Behind each of two drawer banks in a tool cabinet, a lock bar slides up and down, and this piece holds it to the back panel; 4,000 a year. From the back's inner face and the body's underside, the bar is 41.6 mm wide, has its front face 18.2 mm out and falls 12 mm, until the link above it rests on this piece at a height of 685 mm. M5 studs stand in the back 31.5 mm either side of the bar's centre, at 150, 390 and 630 mm, and the drawers' rear rims come to 24 mm from the back. Catches 14 mm wide pass through from 2 mm below to 13 mm above drawer floors at 72, 214, 285, 356, 427, 498 and 602 mm, and a locked drawer may pull the bar forward with 250 N.

The bar has to slide freely, yet pass a 250 N pull into the back. A hat section does both: the bar runs inside it and is pulled against its crown. It is 46 mm wide and 20 mm deep in 1.2 mm DC01, which leaves the bar 1 mm at each side and 0.6 mm in front, and clears the drawers by 4 mm.

Six windows, 24 x 26 mm, give the catches at least 5 mm all round. The lowest catch needs no window, because the guide starts at 91 mm, 6 mm above it. The top edge at 685 mm is the bar's stop.

The 18 mm flanges take the studs in 6.2 mm holes, so that the guide still drops on if the studs are slightly off. Nuts make it removable for repair. The like windows suit a turret punch, and zinc plating is thin enough for the sliding fit.

CAD program (CadQuery, mm):

```python
"""Lock guide."""

import cadquery as cq

T = 1.2  # body
PLAY = 0.6  # between cut, folded and coated pieces
PITCH, GAP = 71, 7
TOP_ROW, TOP_FRONT, DEEP_ROW = 702, 103, 204
SHALLOW_ROWS = [DEEP_ROW + k * PITCH for k in range(5, 0, -1)]
SIZES = {  # bank, height over the pull, rows
    "Top": ("Top", TOP_FRONT, [TOP_ROW]),
    "Wide": ("Wide", PITCH - GAP, SHALLOW_ROWS),
    "Wide deep": ("Wide", 2 * PITCH - GAP, [DEEP_ROW]),
    "Narrow": ("Narrow", PITCH - GAP, SHALLOW_ROWS),
    "Narrow deep": ("Narrow", 2 * PITCH - GAP, [DEEP_ROW]),
}
PAN_RISE = 3
FLOOR_Z = sorted({row + PAN_RISE - height for _, height, rows in SIZES.values() for row in rows})
THROW = 12
BARB_H = 13
WINDOW_W, WINDOW_H, WINDOW_TOP = 24, 26, BARB_H + THROW / 2
GUIDE_W = 46
GUIDE_H = 20
GUIDE_FLANGE = 18
BAR_FOOT = FLOOR_Z[0] + WINDOW_TOP
GUIDE_TOP = 685  # the cross bar rests here when locked
BOLT_D, BOLT_PITCH, BOLT_Z = 5, 63, (150, 390, 630)  # M5 clinch studs, which take the guides once the body is coated


def hat(width, height, flange, t):
    """Outline of a hat section that hangs from the first axis by its flanges."""
    outer, inner = width / 2, width / 2 - t
    half = [
        (inner, t - height),
        (inner, 0),
        (inner + flange, 0),
        (inner + flange, -t),
        (outer, -t),
        (outer, -height),
    ]
    return half + [(-x, y) for x, y in reversed(half)]


guide = (
    cq.Workplane("XY", origin=(0, 0, BAR_FOOT))
    .polyline(hat(GUIDE_W, GUIDE_H, GUIDE_FLANGE, T))
    .close()
    .extrude(GUIDE_TOP - BAR_FOOT)
)

# inside, then outside of the four bends
guide = (
    guide.edges("|Z")
    .filter(lambda e: abs(e.Center().x) < GUIDE_W / 2 + T and T / 2 - GUIDE_H < e.Center().y < -T / 2)
    .fillet(T)
)
guide = (
    guide.edges("|Z")
    .filter(
        lambda e: abs(e.Center().x) < GUIDE_W / 2 + T
        and (e.Center().y > -T / 2 or e.Center().y < T / 2 - GUIDE_H)
    )
    .fillet(2 * T)
)

# The lowest catch passes under its foot.
windows = (
    cq.Workplane("XZ")
    .pushPoints([(0, floor + WINDOW_TOP - WINDOW_H / 2) for floor in FLOOR_Z[1:]])
    .rect(WINDOW_W, WINDOW_H)
    .extrude(2 * GUIDE_H, both=True)
)

bolt_holes = (
    cq.Workplane("XZ")
    .pushPoints([(x, z) for z in BOLT_Z for x in (-BOLT_PITCH / 2, BOLT_PITCH / 2)])
    .circle(BOLT_D / 2 + PLAY)
    .extrude(2 * GUIDE_H, both=True)
)

result = guide.cut(windows).cut(bolt_holes)
```
